Background: a display cabin has a glowing disc in its floor and another in its ceiling. Each is an opal acrylic diffuser lit from its rim by an LED strip. The part wanted frames the disc and keeps the diffuser in place.

Requirements, all diameters on the disc's centre:
- Diffuser: 696 mm across, 4 mm thick, with six 9 mm holes on a 674 mm circle. It must stay free to expand.
- Through those holes stand six hexagon pillars, 5.5 mm across flats, tapped M3. Their ends stand 1 mm beyond the diffuser's face.
- LED strip: behind the diffuser, between 682 and 686 mm. It must not be seen directly.
- Surrounding wall: 699 mm bore.
- In the ceiling the diffuser, about 1.8 kg, hangs on this part.
- The glowing area should be at least 600 mm across, with a dark, matt edge.
- Two per cabin, 200 a year.

This is a flat ring, laser cut from 2 mm 5052 aluminium and anodised black, which gives the dark edge without a paint that screw heads would chip.

The bore is 664 mm. The diffuser's 9 mm holes reach in to a radius of 332.5 mm and the ring to 332 mm, so it just hides them while the diffuser is centred, and it covers the LED strip by 9 mm. A larger bore would show bright half-moons at the six pillars. The outside is 696 mm, the same as the diffuser, which leaves 1.5 mm to the wall all round.

Six 3.4 mm holes sit over the pillars. The screws clamp the ring to the pillars, not to the acrylic, so the diffuser keeps its 1 mm of play and can grow. In the ceiling the 16 mm wide ring is the ledge on which it lies.

The ring is the same for floor and ceiling, so one cutting file serves both.

The model, in OpenSCAD:

```openscad
// Bezel.

$fn = 360;

CLEAR_M3 = 3.4;  // ISO 273, medium
ROUND_SCREWS = 6;  // one over each pillar
GLOW_D = 664;
DIFFUSER_D = 696;
BEZEL_T = 2;
BEZEL_CIRCLE = 674;

eps = 0.01;

module annulus(outside, bore) {
    difference() {
        circle(d = outside);
        circle(d = bore);
    }
}

// Children evenly spaced on a pitch circle.
module circle_of(d, count = 4, first = 45) {
    for (k = [0 : count - 1])
        rotate([0, 0, first + 360 * k / count])
            translate([d / 2, 0, 0])
                children();
}

module bezel() {
    difference() {
        linear_extrude(height = BEZEL_T)
            annulus(DIFFUSER_D, GLOW_D);
        circle_of(BEZEL_CIRCLE, ROUND_SCREWS, 0)
            translate([0, 0, -eps])
                cylinder(d = CLEAR_M3, h = BEZEL_T + 2 * eps, $fn = 96);
    }
}

bezel();
```
